Power and level on a belt-worn hand control are worked through one pad that also keeps out water to IP56 and lets a lamp on the board show. Take the circuit board's face and the pad's centre as datum: two switches, 2.5 mm high, stand 6.5 mm to either side; the lid's outer face is 9.4 mm up and its inner face 7.8 mm, with an 8.4 mm hole over each switch and a guard rim 1.8 mm high round both. A sealing rib on the lid, 1.2 mm wide and 29 x 17 mm outside, ends 2.0 mm above the board, and screw posts under 5 mm across stand 18.25 mm to each side, 2.5 mm off the switches' line. Gloved fingers use it between -20 and 45 °C. Yearly need: 1,500.

One part has to seal, spring back and pass light, also in frost. Translucent silicone does all three, and is pressed in a mould.

The base is 30 x 18 mm, which covers the rib's track and clears the screw posts. Its flange is 2.5 mm thick, so the rib squeezes it by 0.5 mm, a fifth, and seals against the board.

Inside the flange a 1 mm wall rises to a roof 0.6 mm thick. The roof is the spring: it flexes round each key while the flange stays still.

Each key is about 8 mm across, which leaves about 0.2 mm of play all round in its hole. It stands 1.2 mm above the lid, so the guard rim is 0.6 mm higher and a flat object can't press it. Underneath, a 5 mm plunger ends 0.3 mm above the switch, so an idle key leaves its switch free.

The part in build123d (millimetres):

```python
"""Keypad. Power and level; the lamp shines through it."""

import math
from build123d import *

GASKET_GAP = 1
BOARD_T = 1.6
CONTROL_BASE = 11
CONTROL_LID = 6
CONTROL_H = CONTROL_BASE + GASKET_GAP + CONTROL_LID
KEY_BOARD = (76, 28, 7)
KEYPAD = (30, 18, 4.5)
KEY_PITCH = 13
KEY_D = 8
KEY_PROUD = 1.2
MAT_FLANGE, MAT_WALL, MAT_H, MAT_ROOF, PLUNGER_D, PLUNGER_GAP = (3, 2.5), 1, 6.3, 0.6, 5, 0.3       # of the silicone pad
SWITCH_H = 2.5


def tand(a):
    return math.tan(math.radians(a))


def boss(at, z0, z1, d):
    """A post that narrows from z0 to z1, where it is d across."""
    low, high = sorted((z0, z1))
    root = d / 2 + abs(z1 - z0) * tand(0.6)
    return Solid.make_cone(*((root, d / 2) if z0 < z1 else (d / 2, root)), high - low, Plane((*at, low)))


def keypad_outline(inset):
    with BuildSketch() as outline:
        RectangleRounded(KEYPAD[0] - 2 * inset, KEYPAD[1] - 2 * inset, KEYPAD[2] - inset)
    return outline.sketch


KEYS = [(s * KEY_PITCH / 2, 0) for s in (-1, 1)]       # power and level, from the keypad's middle
MAT_ROOM = CONTROL_H - KEY_BOARD[2] - BOARD_T          # from the board to the lid's face
outline = keypad_outline
keys = KEYS
key_d = KEY_D
proud = KEY_PROUD

with BuildPart() as rubber:
    extrude(outline(0), MAT_FLANGE[1], taper=1)
    extrude(outline(MAT_FLANGE[0] - MAT_WALL), MAT_H, taper=1)
    extrude(outline(MAT_FLANGE[0]), MAT_H - MAT_ROOF, taper=1, mode=Mode.SUBTRACT)
    for at in keys:
        add([boss(at, MAT_H - MAT_ROOF / 2, MAT_ROOM + proud, key_d - 0.1), boss(at, MAT_H - MAT_ROOF / 2, SWITCH_H + PLUNGER_GAP, PLUNGER_D)])
    fillet(rubber.edges().group_by(Axis.Z)[-1], proud / 3)

result = rubber.part
```
